- Fixed stand for one of four small cranks that carry a mixer's orbiting tray.
- Datum: the top of the base plate, 8 mm thick, with three 5.5 mm holes on a 29 mm circle.
- Holds two bearings 608, 8 × 22 × 7 mm, stacked from 41 to 55 mm up. Both must be kept from moving either way.
- The crank is secured from underneath, with a 10 mm washer and an M5 screw, before the pillar goes on the base.
- A 32 mm cup circles above, 2 mm off centre, with its underside at 62 mm.
- Loads: 70 N sideways at 68.5 mm up, turning at 2,500 rpm, and up to 80 N down.
- The pillar has to settle sideways by a few tenths before it is tightened.
- 2,400 a year.

Steel expands with the bearings, so a seat only 0.01 mm tight keeps its grip when the machine warms. Free-cutting bar suits a piece that is all turning, drilling and tapping, and both seats are bored in one chucking so that they line up.

The bearings rest on a 2 mm shoulder and are held by a circlip above. The 58 mm height leaves 1.9 mm of metal above the circlip's groove and 4 mm of air under the circling cup. Below the shoulder an 18 mm bore runs right through, wide enough for the crank's washer, screw and key.

At 40 mm across, the wall has 3 mm of metal on both sides of each M5 thread. The threads are cut 13 mm deep from below. The pillar has no spigot: it stands on its flat end, and the play in the base's holes lets it move 0.25 mm each way until the screws are tightened.

CAD program (FreeCAD, mm):

```python
"""Pillar."""

import FreeCAD as App
import Part
from FreeCAD import Vector
from math import cos, radians, sin

PITCH = {3: 0.5, 4: 0.7, 5: 0.8, 6: 1, 10: 1.5}
EDGE = 0.5  # broken edge, outside and at the mouth of the bearing seat


def ring(r, count, start=0):
    return [(r * cos(a := radians(start + 360 * k / count)), r * sin(a)) for k in range(count)]


STEEL_FIT = 0.01
SMALL = (8, 22, 7)
SMALL_CLIP = (23, 1.1, 3)
LEDGE = 2  # shoulder behind an outer ring
PILLAR_D, PILLAR_H, PILLAR_SCREWS, PILLAR_TAP = 40, 58, ring(14.5, 3, 90), 13


def blind(spots, thread, depth):
    """Tapped holes up from the underside, drilled three pitches deeper than the thread."""
    core, deep = (thread - PITCH[thread]) / 2, depth + 3 * PITCH[thread]
    holes = []
    for x, y in spots:
        holes.append(Part.makeCylinder(thread / 2, depth, Vector(x, y, 0)))
        holes.append(Part.makeCylinder(core, deep, Vector(x, y, 0)))
    return holes


def seat_profile(bearing, fit, clip, count, depth):
    """Bore for ball bearings behind a circlip, as (radius, depth) from the mouth."""
    r, (recess, width, mouth) = (bearing[1] - fit) / 2, clip
    floor = mouth + count * bearing[2]
    return [(r + EDGE, 0), (r, EDGE), (r, mouth - width), (recess / 2, mouth - width), (recess / 2, mouth), (r, mouth), (r, floor), (r - LEDGE, floor), (r - LEDGE, depth)]


def turned(profile):
    """Revolves (radius, height) points about the Z axis."""
    points = [Vector(r, 0, z) for r, z in profile]
    section = Part.Face(Part.makePolygon(points + points[:1]))
    return section.revolve(Vector(0, 0, 0), Vector(0, 0, 1), 360)


def rod_profile(d, h):
    return [(d / 2 - EDGE, 0), (d / 2, EDGE), (d / 2, h - EDGE), (d / 2 - EDGE, h)]


pillar = turned(rod_profile(PILLAR_D, PILLAR_H) + [(r, PILLAR_H - z) for r, z in seat_profile(SMALL, STEEL_FIT, SMALL_CLIP, 2, PILLAR_H)])
for hole in blind(PILLAR_SCREWS, 5, PILLAR_TAP):
    pillar = pillar.cut(hole)

result = pillar
Part.show(result)
```
